A pipe cutting machine has a carriage that runs along its welded base on two rails. This beam carries one rail.

- It fits between two cross beams whose facing sides are 2790 mm apart. They are 80 mm high, and the top faces must be level.
- Two props, each 80 mm square, support it from below. Their centres lie 940 and 1850 mm from one end, their tops 80 mm below the beam's top face.
- A steel strip, 70 wide and 12 thick, is welded along the top. The rail's bed is milled on it afterwards.
- Brackets are welded to the beam's sides.
- Load: half of a 660 kg carriage and 100 kg of pipe, 3.7 kN, anywhere between 395 and 2005 mm from that end.
- Sag under this load: below 0.3 mm.
- Indoors. 120 a year.

The beam needs stiffness, a flat top for the strip and flat sides for brackets. Square tube gives all three, and S235 welds easily to its neighbours. I saw it from 80 × 80 × 4 stock, 2790 long.

The longest free span is 900 mm, from an end to the first prop. Taking the whole 3.7 kN at mid-span on simple supports, with a second moment of 1.13 million mm⁴, the sag is F·L³/(48·E·I) = 0.24 mm. The stress is about 30 N/mm². Without the props the same tube would span 2790 mm and sag some 30 times as much, so the wall stays at 4 mm and the props do the work.

The rail's accuracy comes from milling the strip, so the tube needs no machining. Both ends are welded shut. A 6 mm hole in the underside, midway between the props, lets hot air out during welding.

The model, in CadQuery:

```python
"""Rail beam. It runs along y, top face toward +z; the origin is the tube's middle, 1395 mm from either end and 40 mm below the top face."""

import cadquery as cq

BASE_L = 2950
TUBE = 80
TUBE_WALL = 4
TUBE_R = 6
VENT_D = 6

length = BASE_L - 2 * TUBE
bore = TUBE - 2 * TUBE_WALL

tube = cq.Workplane("XY").box(TUBE, length, TUBE).edges("|Y").fillet(TUBE_R)
tube = tube.cut(
    cq.Workplane("XY").box(bore, length, bore).edges("|Y").fillet(TUBE_R - TUBE_WALL)
)
tube = tube.cut(cq.Workplane("XY").circle(VENT_D / 2).extrude(-TUBE / 2))  # weld vent

result = tube
```
